- Joins magnet ring, shaft and propeller of a drone's outrunner motor.
- Datum: its top face, where the propeller hub sits; depths count downward.
- Magnet ring: 88 mm outside, 85.2 mm bore, top edge at 4.5 mm, bonded on.
- Shaft: 12.00 mm, pressed in, with a head that bears on the top face.
- A spring washer, 12.2 × 15.6 mm, pushes up at 10 mm depth.
- Hub: four M3 screws on an 18 × 38 mm pattern, reaching 6 mm in.
- Fixed parts below: a bearing tower 32 mm across, up to 7.5 mm depth, and windings up to 8.5 mm.
- The tower is open at the top: its bore is 24 mm, and the lugs of a circlip in it, up to 9.8 mm depth, leave 16.4 mm free.
- Load: 5 N m, 125 N upward, 4,000 rpm.
- The windings below need cooling air, which enters under the magnet ring.
- 8,000 a year.

Shaft bore and magnet seat must share one axis, or the rotor shakes. Turning in 6061-T6 gives that accuracy without a casting die, and the metal is sound at the press fit.

A spigot of 85.14 mm enters the magnet ring by 2 mm and centres it for bonding. The bore is 11.97 mm, a 0.03 mm press on the shaft, and runs down a nose to the spring washer.

The middle is 6.5 mm thick, enough thread for the hub's M3 screws, and clears the tower by 1 mm. The thrust passes straight from these screws to the shaft's head. The outer part carries only torque and magnets, so it can be opened up.

A ring groove and twelve slots that lead outward from it, all 11.1 mm wide, are milled from below and leave a 2 mm roof, which the bevel on the top edge thins to 1 mm at the rim. The slots open above the magnet ring, and the metal between them acts as fan vanes that draw air up through the windings.

The model, in FreeCAD:

```python
"""Rotor cap. Drawn upright, with its top face at z = 43: a depth d in the brief is z = 43 - d."""

import FreeCAD as App
import Part
from FreeCAD import Vector

MOTOR_D, MOTOR_TOP = 88, 43
BEARING_W = 6
BEARING_Z = (2, 26)
PRELOAD_GAP = 1
RING_WALL = 1.4
CAP_RIM, CAP_SPIGOT, CAP_NOSE_D, CAP_BORE = 4.5, 2, 15.6, 11.97
CAP_NOSE_Z = BEARING_Z[1] + BEARING_W + PRELOAD_GAP
VENTS, VENT_W, VENT_R, VENT_ROOF = 12, 11.113, 29.5, 2  # a centrifugal fan under the cap: air comes in below the magnet ring, rises through the stator and leaves at the rim
HUB_SCREWS = (18, 38)


def outline(points):
    """A face bounded by straight lines."""
    return Part.Face(Part.makePolygon(points + points[:1]))


def turned(points):
    """A solid of revolution about z, from (radius, z) points."""
    return outline([Vector(x, 0, z) for x, z in points]).revolve(Vector(0, 0, 0), Vector(0, 0, 1), 360)


r, rim, nose, bore = MOTOR_D / 2, MOTOR_TOP - CAP_RIM, CAP_NOSE_Z, CAP_BORE / 2
spigot, under = r - RING_WALL - 0.03, rim - CAP_SPIGOT
cap = turned([(bore, nose), (CAP_NOSE_D / 2, nose), (CAP_NOSE_D / 2, under), (spigot - 0.4, under), (spigot, under + 0.4), (spigot, rim),
              (r, rim), (r, MOTOR_TOP - 1), (r - 5, MOTOR_TOP), (bore + 0.6, MOTOR_TOP), (bore, MOTOR_TOP - 0.6)])

# what stands between the vents are the fan's vanes
vent_h = MOTOR_TOP - VENT_ROOF - under
ring = Part.makeCylinder(VENT_R + VENT_W / 2, vent_h, Vector(0, 0, under)).cut(
    Part.makeCylinder(VENT_R - VENT_W / 2, vent_h, Vector(0, 0, under)))
slot = Part.makeBox(r, VENT_W, vent_h, Vector(VENT_R, -VENT_W / 2, under))
slots = [slot.rotated(Vector(0, 0, 0), Vector(0, 0, 1), i * 360 / VENTS) for i in range(VENTS)]
cap = cap.cut(ring.multiFuse(slots).removeSplitter())

for x in (-HUB_SCREWS[0] / 2, HUB_SCREWS[0] / 2):
    for y in (-HUB_SCREWS[1] / 2, HUB_SCREWS[1] / 2):
        cap = cap.cut(Part.makeCylinder(1.5, 12, Vector(x, y, rim - 6)))  # M3

result = cap.removeSplitter()
Part.show(result)
```
